The body of an unmanned aircraft hangs from its wing on four bolts. At each bolt a small fitting passes the load into a 3 mm aluminium arch that stands upright beside it.

From the bolt's axis, at the fitting's top face:
- the arch's face is 7 mm away and has two 3.4 mm holes, 10 mm either side of the axis and 5 mm down;
- an M5 bolt comes from above and reaches 8 mm below the top face;
- a metal sleeve 7 mm in diameter stands on the top face, and the bolt clamps it.

The load is up to 360 N, up or down. The bolt is undone whenever the wing comes off, and nobody can reach a loose nut below. Yearly need: 240.

With no access from below, the thread has to be in the fitting itself. I make it a solid block, 30 x 14 x 10 mm, tapped M5 right through, so all 8 mm of the bolt's reach is engaged.

The bolt stands 7 mm off the arch, so 360 N brings 2.5 N m. Two M3 screws from the arch side hold that. They sit at mid-height, 5 mm from both edges of the face, so they have the same lever whether the load pulls up or presses down: 2,520 / 5 / 2 = 252 N each, which is light for an M3.

At 10 mm either side they leave 6 mm of metal to the M5 hole and 3.5 mm to the ends. Loads this small don't need a stronger alloy than 6061-T6. The block is milled from flat bar in two set-ups, and the cross holes are drilled and tapped in a jig.

The part in CadQuery (millimetres):

```python
"""Wing bracket. Its top carries the wing; its face at -y lies on the arch."""

import cadquery as cq

BRACKET = (30, 14, 10)
BRACKET_SCREWS = 10
SIDES = (1, -1)

result = (
    cq.Workplane("XY")
    .box(*BRACKET, centered=(True, True, False))
    .translate((0, 0, -BRACKET[2]))
    .edges("|Z")
    .fillet(2)
    .cut(cq.Workplane("XY").circle(2.5).extrude(-BRACKET[2]))  # M5
    .cut(
        cq.Workplane("XZ", origin=(0, 0, -BRACKET[2] / 2))
        .pushPoints([(way * BRACKET_SCREWS, 0) for way in SIDES])
        .circle(1.5)
        .extrude(BRACKET[1], both=True)
    )  # M3
)
```
